Four of these hold the back of an auditorium chair to its sides, two on each rear post. The fitter lowers the back in from above, then locks it.

Distances are from the post's inner face, toward the seat:
- The post is structural steel tube with a 30 mm wide face.
- The back carries crosswise steel studs, 13.9 mm in diameter. Their tips end 16 mm from the face.
- Each stud has an M5 cross thread, 21 mm from the face, running fore and aft. An M5 button-head screw, 9.5 mm across its head, comes from behind.
- The stud must end up tight against the rear of its seat.
- Padding and cloth cover the first 14 mm. The back's cushion begins at 29 mm.
- Worst load: 810 N rearward, from a push high on the back.

Needed: 8,000 a year, for dry indoor use.

The stud comes from above, so its seat must be open at the top. I take 28 mm round bar, which fits on the 30 mm post face, and cut it 26.5 mm long, 2.5 mm short of the cushion. S235 welds readily to the post.

A 14.4 mm slot with a round bottom, milled 14 mm deep from the end, takes the stud with 0.5 mm of play. Its floor lies 12.5 mm from the post, so the tip has 3.5 mm to spare and the stud bears over about 10 mm.

A 5.5 mm cross hole at 21 mm lets the screw pull the stud against the rear wall. Two flats, 25 mm apart and 12 mm long, give the screw's head a square seat. They leave walls 5.3 mm thick beside the slot. Even if one wall takes the 810 N alone, bending stays under about 110 MPa.

Sawing, milling and one cross hole make the piece, which is coated with the frame.

CAD program (FreeCAD, mm):

```python
"""Back socket."""

import FreeCAD as App
import Part
from FreeCAD import Vector

SOCKET_D, SOCKET_SLOT, SOCKET_FLATS, BACK_SCREW_AT = 28, (14.4, 14), (25, 12), 21
REACH = 26.5  # the sockets stand so far off the frame

screw_hole = Part.makeCylinder(
    2.75, 2 * SOCKET_D, Vector(-SOCKET_D, 0, BACK_SCREW_AT), Vector(1, 0, 0)
)

slot_w, slot_depth = SOCKET_SLOT
slot_z = REACH - slot_depth
slot = Part.makeCylinder(slot_w / 2, slot_depth, Vector(0, 0, slot_z)).fuse(
    Part.makeBox(slot_w, SOCKET_D, slot_depth, Vector(-slot_w / 2, 0, slot_z))
)

flats_w, flats_depth = SOCKET_FLATS
flats = [
    Part.makeBox(
        SOCKET_D, SOCKET_D, flats_depth, Vector(x, -SOCKET_D / 2, REACH - flats_depth)
    )
    for x in (-flats_w / 2 - SOCKET_D, flats_w / 2)
]

socket = Part.makeCylinder(SOCKET_D / 2, REACH).cut(slot)
for flat in flats:
    socket = socket.cut(flat)
socket = socket.cut(screw_hole).removeSplitter()

result = socket
Part.show(result)
```
